A removable tow ball stands on a shoe, an upturned steel channel that slides over a flat tongue. The channel's entry end needs closing and stiffening while still letting the tongue in. With the channel's ceiling and centre line as datum, the channel is 88 mm wide outside and 5 mm thick, and its sides end 16 mm below the ceiling. The tongue, up to 64 mm wide and 6 mm thick, lies against the ceiling. A 48.3 mm tube with its weld hangs under the tongue and must pass too. Inside the shoe, two ledges hold the tongue's edges from below; their tops are 6.4 mm under the ceiling and begin 28 mm off centre. When the ball is pulled, this end lifts with up to 2.6 kN. It is welded in, used outdoors, and 1,000 are needed yearly.

An end plate across the channel ties its two sides together where the lift is greatest. It is 5 mm S355, laser-cut, 88 mm wide and 25 mm tall. Its top edge stands 4 mm above the channel and gives a fillet weld a place to lie.

The opening has two widths. The upper part, 65 mm wide, guides the tongue with 0.5 mm at each side. Below that it narrows to 56 mm, which passes the tube and its weld, and it stays open at the bottom.

The steps between the two widths lie level with the ledges and carry on their line. With their corners rounded, they catch about 2 mm of the tongue's edge at each side, where it already narrows toward its nose. Over about 22 mm² in all, 2.6 kN presses with 120 MPa, well within S355.

The part in CadQuery (millimetres):

```python
"""Shoe mouth plate."""

import cadquery as cq

TONGUE_T = 6
TONGUE_WIDE = 64
SHOE_WIDE = 88
SHOE_H = 21
SHOE_T = 5
LEDGE_IN, LEDGE_PLAY = 28, 0.4  # the ledges under the tongue's edges pass the tube and its weld

LEDGE_TOP = -TONGUE_T - LEDGE_PLAY
PROUD = 4

# An end plate has x across the shoe and y = 0 at its ceiling.
plate = (
    cq.Workplane("XY", origin=(0, SHOE_T - SHOE_H, 0))
    .box(SHOE_WIDE, SHOE_H + PROUD, SHOE_T, centered=(True, False, False))
    .edges("|Z and <Y").fillet(1.5)
    .edges("|Z and >Y").fillet(3)
)

half = [
    (LEDGE_IN, -SHOE_H),
    (LEDGE_IN, LEDGE_TOP),
    (TONGUE_WIDE / 2 + 0.5, LEDGE_TOP),
    (TONGUE_WIDE / 2 + 0.5, 0.2),
]
mouth = (
    cq.Workplane("XY")
    .polyline(half + [(-x, y) for x, y in reversed(half)])
    .close()
    .extrude(SHOE_T)
    .edges("(|Z and >X) or (|Z and <X)").fillet(0.3)
    .edges("|Z")
    .edges(cq.selectors.BoxSelector(
        (-LEDGE_IN - 1, LEDGE_TOP - 1, 0), (LEDGE_IN + 1, LEDGE_TOP + 1, SHOE_T)
    ))
    .fillet(1)
)

result = plate.cut(mouth)
```
